- Job: an upright that carries a loader's beam on a forward arm, and leads all cables and one hose up to it.
- Datum: the lower end, which stands on a foot plate. The arm, a 180 mm square tube with a 50 mm cable way on the column's axis, lies on top at 2,775.
- Front face: a knee brace centred at 2,465 and a raking leg centred at 707, both 180 wide.
- Back face, on the centreline: two cable boxes at 625 and 1,275, each with four M6 screws on 120 x 240 and a 50 mm cable entry 90 above its centre.
- Also at the back: an air unit at 1,535 (two M6, 40 apart), an earth screw M6 at 1,470, and a 12 mm hose at 1,915 in a grommet for a 20 mm hole.
- Load: 16 kN down and 20 kN m bending it forward.
- Dry hall with steel dust. 40 a year.

The column must be a beam and a duct at once, so it is a closed tube: 180 x 180 x 6, S355, sawn to 2,775 and drilled. Its width matches the arm and braces, so their walls meet for welding.

All openings are in the back face, since brace and leg take the front. Two 50 mm holes at 715 and 1,365 admit the cables, and a 20 mm hole at 1,915 the hose. The upper 50 mm hole is the weak section. With it taken out of the back wall, 20 kN m gives about 110 MPa, under a third of the yield stress.

Eleven M6 holes carry boxes, air unit and earth screw. They are tapped straight into the wall, whose 6 mm gives one diameter of thread, enough for these light fittings. No nuts are needed inside a tube that nobody can reach into. Paint follows welding, with the threads plugged and the face around the earth screw masked, since its lug must sit on bare metal.

The part in CadQuery (millimetres):

```python
"""Feed column. The origin is at half its length; the heights named _Z count from the floor, FOOT_T below its lower end."""

import cadquery as cq

SIDES = (-1, 1)
FOOT_T = 25
COLUMN = (180, 180, 6)
ARM_Z = 2800
CABLE_HOLE = 50
REGULATOR_SCREWS = 40
BOX_SCREWS = (120, 240)
BOX_ENTRY = 90
FEED_BOX_Z = 1300
AIR_UNIT_Z = 1560
MOTOR_BOX_Z = 650
HOSE_HOLE = 20
HOSE_Z = 1940
EARTH_Z = 1495


def square(w, h=None, x=0, y=0):
    return [(x + a * w / 2, y + b * (h or w) / 2) for a in SIDES for b in SIDES]


def pair(w, x=0, y=0):
    return [(x + a * w / 2, y) for a in SIDES]


def stock(section, length):
    """A length of cold-formed tube (EN 10219), centred on the origin."""
    w, h, wall = section
    bore = cq.Workplane("XY").box(w - 2 * wall, h - 2 * wall, length).edges("|Z").fillet(wall)
    return cq.Workplane("XY").box(w, h, length).edges("|Z").fillet(2 * wall).cut(bore)


back, mid = COLUMN[1] / 2, (ARM_Z + FOOT_T) / 2
screws = (
    square(*BOX_SCREWS, y=FEED_BOX_Z)
    + square(*BOX_SCREWS, y=MOTOR_BOX_Z)
    + pair(REGULATOR_SCREWS, y=AIR_UNIT_Z)
    + [(0, EARTH_Z)]
)

# The back face, with its heights counted from the floor
back_face = cq.Workplane("XZ", origin=(0, back, -mid))

result = (
    stock(COLUMN, ARM_Z - FOOT_T)
    .copyWorkplane(back_face)
    .pushPoints([(0, z + BOX_ENTRY) for z in (FEED_BOX_Z, MOTOR_BOX_Z)])
    .circle(CABLE_HOLE / 2)
    .cutBlind(COLUMN[2])
    .pushPoints([(0, HOSE_Z)])
    .circle(HOSE_HOLE / 2)
    .cutBlind(COLUMN[2])
    .pushPoints(screws)
    .circle(6 / 2)
    .cutBlind(COLUMN[2])
)
```
